A cable box on a welding robot's elbow holds plugs and a motor, and is closed by a flat 3 mm aluminium lid. Something must seal the joint against fume, grinding dust and grease.

- Joint face, with x from the box's rear and z from the elbow axis: x 0 to 125, z 104 to 260, corners of 11 mm radius
- Walls of the box at this face: about 7 mm above and below, 9 to 10 mm at the ends
- Four M4 screws at x 11 and 114, z 115 and 249, in round bosses about 16 mm across
- A rubber cable grommet lies flush in the lower wall from x 27 to 69; the seal must bridge it
- The lid stands 0.4 mm off the face when screwed down
- The lid comes off for service
- 1,000 a year

The joint is flat and its gap is only 0.4 mm, so I drew a plain sheet gasket. It is 1 mm soft closed-cell nitrile foam, which stands grease; the lid squeezes it by 60% at the screws and by a third midway between them. A steel-rule die cuts outline, opening and holes in one stroke, and is cheap enough for 1,000 a year.

The outside follows the box, 125 × 156 mm. The rim is 8 mm wide, so it covers the thin upper and lower walls fully and runs unbroken over the grommet. At each corner the rim widens to an eye of 7 mm radius round an 8 mm hole. That stays on the screw's boss, and it keeps 3 mm of foam or more all round the hole, so dust can't creep in along the thread.

I chose foam because the screws stand up to 134 mm apart, and solid nitrile sheet of 0.5 mm wouldn't seal between them. To squeeze that by a fifth takes about 1 MPa, or 8 N on each mm of the rim. Under that the lid would bow by some 3 mm, and the squeeze is only 0.1 mm, so the rubber there would hardly be pressed. The foam presses with only about 0.08 MPa, or 0.6 N on each mm of the rim, so it bows the lid by about 0.25 mm and stays squeezed by a third.

Foam is too soft to stop the lid. So two bought 0.2 mm shim rings of 4 × 8 mm lie in each hole, eight in all, and at its screws the lid stands 0.4 mm off the face. The rings are hung on the screws with the lid, so that they don't drop into the box. The model below is the gasket alone, before it is squeezed.

The model, in build123d:

```python
"""Elbow gasket, drawn flat: x as on the joint face, the face's z along y, and the thickness along z."""

import math
from build123d import *

SEAL_T = 1  # soft foam, as cut; the lid squeezes it to 0.4 at the screws
CLEAR = {3: 3.4, 4: 4.5, 5: 5.5, 6: 6.6, 8: 9, 10: 11, 12: 13.5, 14: 15.5, 16: 18}  # ISO 273 medium, but for M16, which has 17.5 there
BARREL_L = 125
CASE_Y, CASE_Z, CASE_WALL = 166, (104, 260), 7  # cable box on the left
Z = Vector(0, 0, 1)


def polar(r, angle, z=0):
    return Vector(r * math.cos(math.radians(angle)), r * math.sin(math.radians(angle)), z)


def corners(u0, u1, v0, v1, r):
    return [(u1 - r, v0 + r, r), (u1 - r, v1 - r, r), (u0 + r, v1 - r, r), (u0 + r, v0 + r, r)]


def outline(circles, out=Z, level=0, inset=0):
    """The face inside a band drawn anticlockwise round circles (u, v, r); a negative r is a hollow. u and v are the two axes beside out."""
    lay = lambda p: (level, p.X, p.Y) if out.X else (p.X, level, p.Y) if out.Y else (p.X, p.Y, level)
    wheels = [(Vector(u, v), r - inset) for u, v, r in circles]
    pairs = list(zip(wheels, wheels[1:] + wheels[:1]))
    normals = [math.degrees(math.atan2((b - a).Y, (b - a).X) - math.acos((r - s) / (b - a).length)) for (a, r), (b, s) in pairs]
    edges = []
    for k, ((a, r), (b, s)) in enumerate(pairs):
        come, go = normals[k - 1], normals[k]
        turn = (go - come) % 360 if r > 0 else -((come - go) % 360)
        edges.append(Edge.make_three_point_arc(*(lay(a + polar(r, t)) for t in (come, come + turn / 2, go))))
        edges.append(Edge.make_line(lay(a + polar(r, go)), lay(b + polar(s, go))))
    face = Face(Wire(edges))
    return face if face.normal_at().dot(out) > 0 else -face


CASE_OUTLINE = corners(0, BARREL_L, *CASE_Z, 11)
CASE_SPOTS = [(x, CASE_Y, z) for x in (11, BARREL_L - 11) for z in (CASE_Z[0] + 11, CASE_Z[1] - 11)]


def plate(circles, thickness, spots, screw, windows=(), slots=()):
    with BuildPart() as sheet:
        with BuildSketch():
            add(outline(circles) if isinstance(circles, list) else circles)
            with Locations(*spots):
                Circle(screw / 2, mode=Mode.SUBTRACT)
            for window in windows:
                add(window, mode=Mode.SUBTRACT)
            for at in slots:
                with Locations(at):
                    SlotOverall(CLEAR[4] + 5, CLEAR[4], mode=Mode.SUBTRACT)
        extrude(amount=thickness)
    return sheet.part


def disc(d):
    return Face(Wire.make_circle(d / 2))


face = CASE_OUTLINE
opening = outline(CASE_OUTLINE, inset=CASE_WALL + 1)
spots = CASE_SPOTS
hole = 8  # two shim rings of 4 x 8 x 0.2 lie in it and stop the lid
eye = 7

spots = [(x, z) for x, _, z in spots]

result = plate(face, SEAL_T, spots, hole, [opening - [Pos(p) * disc(2 * eye) for p in spots]])
```
